Please design the shelf that carries a drone's power board and autopilot above its batteries. 60 a year.

Datum: x forward from the rotors' middle, y from the centre line.
- It stands on four M3 posts at (60, ±83) and (140, ±83), between side walls at y ±96. A soft foam pad under it steadies the batteries.
- The power board stands 8 mm above it on M3 pillars at (113, ±66) and (177, ±47), at battery voltage.
- Two pack sockets hang under the board's front, from x 186 forward and y ±40, and reach down past the deck. Their pins stand behind them, from x 181 and within y ±36, and end 1 mm below the deck's top.
- The autopilot, 44 × 42 mm, sits on foam pads, centred at x 56. A 25 mm square aerial sticks down at (84, −72).
- A servo hub lies just below, at x 31 to 47. Plugs enter its ends at y ±40 and are fitted by hand from above.

Equipment weighs about 0.5 kg; allow 2.5 g.

The equipment's load is only 0.5 × 9.81 × 2.5 = 12 N, and the pad is soft, so layout decides this piece. I use 3 mm plywood, cut by laser with its face grain across the drone: stiff enough over the 166 mm between left and right posts, and an insulator under a live board, where an aluminium shelf would need a second barrier. Even with all 12 N in the middle of the 62 mm wide strip behind the window, and 8000 N/mm² along the grain, it sags by only 12 × 166³ / (48 × 8000 × 140) = 1.0 mm.

The main plate spans x 54 to 185 and is 178 mm wide, which leaves 7 mm to each side wall. Behind it only a tongue 48 mm wide runs on to x 32, under the autopilot. That leaves both rear corners open, so fingers and leads reach the hub's ends.

The front edge has a notch 82 mm wide and 6 mm deep, because the pack sockets' pins hang lower than the deck's top. Eight 3.4 mm holes take the posts' and pillars' screws. A rounded 50 × 110 mm window lies under the board.

CAD program (FreeCAD, mm):

```python
"""Deck. Its rear corners are left open, for the leads and the fingers that go to the servo hub, and its front is notched for the packs' sockets."""

import FreeCAD as App
import Part
from FreeCAD import Vector

PLY = 3
DECK_X = (32, 185)
POSTS = ((60, 83), (140, 83))
BOARD_X = 141
BOARD_HOLES = ((-28, 66), (36, 47))
PACK_SOCKET_Y = (26, 38)  # y of the middles of the two sockets under the board's front, which the notch clears, and of a rear pair on top of the board, not used here
PACK_PLUG = (28, 13)
PILOT = (44, 42, 20)


def pairs(places):
    """Each place and its twin on the other side."""
    return [(x, side * y) for x, y in places for side in (1, -1)]


def rounded_box(x, y, length, height, radius, thickness=PLY):
    """A flat block about (x, y), with its upright edges rounded."""
    box = Part.makeBox(length, height, thickness, Vector(x - length / 2, y - height / 2, -thickness / 2))
    upright = [e for e in box.Edges if e.BoundBox.ZLength > thickness / 2]
    return box.makeFillet(radius, upright)


def plate(outline, rounds=(), slots=(), thickness=PLY):
    """A flat piece with round holes (x, y, d) and slots with rounded corners (x, y, length, height)."""
    cuts = [Part.makeCylinder(d / 2, thickness + 2, Vector(x, y, -thickness / 2 - 1)) for x, y, d in rounds]
    for x, y, length, height in slots:
        cuts.append(rounded_box(x, y, length, height, min(min(length, height) / 2 - 0.5, 10), thickness + 2))
    return outline.cut(cuts).removeSplitter()


BOARD_SCREWS = pairs([(BOARD_X + x, y) for x, y in BOARD_HOLES])

(post_x, post_y), (rear, front) = POSTS[0], DECK_X
main = rounded_box((post_x - 6 + front) / 2, 0, front - post_x + 6, 2 * post_y + 12, 6)
tongue = rounded_box((rear + post_x) / 2, 0, post_x - rear, PILOT[1] + 6, 4)
outline = main.fuse(tongue).removeSplitter()
notch = (front, 0, 12, 2 * PACK_SOCKET_Y[0] + PACK_PLUG[0] + 2)

result = plate(outline, [(x, y, 3.4) for x, y in (*pairs(POSTS), *BOARD_SCREWS)], [(BOARD_X, 0, 50, 110), notch])
Part.show(result)
```
